At the top of a pile of vane rings in a vacuum pump, one ring per pump and 400 a year, this part clamps the uppermost vane ring and passes on the load of an O-ring that takes up the pile's tolerances. Heights are from the top of that vane ring, which comes in two halves, 222.6 mm across and 10 mm thick: the spacer below ends at -10 mm in a lip of 222.64 mm, with a ledge at -12 mm; the casing has a 226 mm bore and a shoulder at 9 mm that narrows to 218 mm; the O-ring, 220 mm inside and 2.5 mm thick, lies under the shoulder, wants 20% squeeze and must shut the way back behind the pile. Rotor blades 216 mm across turn inside from 1 mm upward at 30,000 rpm and need 1 mm of radial gap.

The pile must be clamped on its vane rings and nowhere else, so the skirt and the lip of this ring stop short of their neighbours. It is turned from 6061-T6 tube, which gives true heights and steps.

- **Bore:** 218 mm, 1 mm outside the blade tips. Its lower face bears on the rim of both vane halves.
- **Skirt:** 1.5 mm thick. It reaches down past the vane ring and 1.5 mm over the lip below, with 0.08 mm of play, which centres the rings on each other. It ends 0.5 mm above the ledge, so it can't carry the clamping load.
- **O-ring seat:** a ledge at 7 mm, 2 mm under the shoulder, squeezes the 2.5 mm cord by 20%. A lip 0.8 mm thick keeps the cord out of the blades' path and stops 0.4 mm below the shoulder, so the rubber takes up the tolerances.

The outside is 225.8 mm, an easy slide in the casing.

CAD program (build123d, mm):

```python
"""Intake spacer."""

from build123d import *

wide_slip = 0.08
throat_r = 109
shoulder_z = 268
rotor_z = 280
intake_row = (20, 57, 21, 42, 34, 2.2, 1.2)
middle_row, lower_row = (10, 66, 27, 34, 24, 1.8, 1.2), (6, 80, 35, 24, 18, 1.4, 1)
intake_vanes, middle_vanes = (10, 57, 20, 12.5, 2), (8, 66, 22, 11.5, 2)
lower_vanes = (5, 80, 32, 20)
vane_t = 0.5
rotor_rows = [intake_row] + 2 * [middle_row] + 5 * [lower_row]
stator_rows = [intake_vanes] + 2 * [middle_vanes] + 4 * [lower_vanes]
blade_gap = 1
spacer_r, step_r, step_h = 112.9, 111.4, 2
top_lip = (109.8, 1.6)  # an O-ring round it, squeezed 20%, loads the stack and shuts the way back behind the spacers
row_z = [rotor_z - sum(r[0] + s[0] + 2 * blade_gap for r, s in zip(rotor_rows[:k], stator_rows)) - row[0]
         for k, row in enumerate(rotor_rows)]
stator_z = [z - blade_gap - row[0] for z, row in zip(row_z, stator_rows)]


def spacer_section(height, rim_t, lip_r=step_r - wide_slip, lip_h=step_h):
    """Outside and inside of a spacer that bears on a stator's rim at z = 0; its skirt steps onto the ring below."""
    low, ledge = 0.5 - rim_t - step_h, height - step_h
    return ([(spacer_r, low), (spacer_r, ledge), (lip_r, ledge), (lip_r, ledge + lip_h)],
            [(step_r, low), (step_r, 0), (throat_r, 0), (throat_r, ledge + lip_h)])


rim_top_z = [z + t for z, t in zip(stator_z, [row[0] for row in stator_rows[:3]] + 4 * [vane_t])]
intake_spacer = spacer_section(shoulder_z - rim_top_z[0], intake_vanes[0], *top_lip)
section = intake_spacer[0] + intake_spacer[1][::-1]

with BuildPart() as body:
    with BuildSketch(Plane.XZ):
        with BuildLine():
            Polyline(section, close=True)
        make_face()
    revolve(axis=Axis.Z)

result = body.part
```
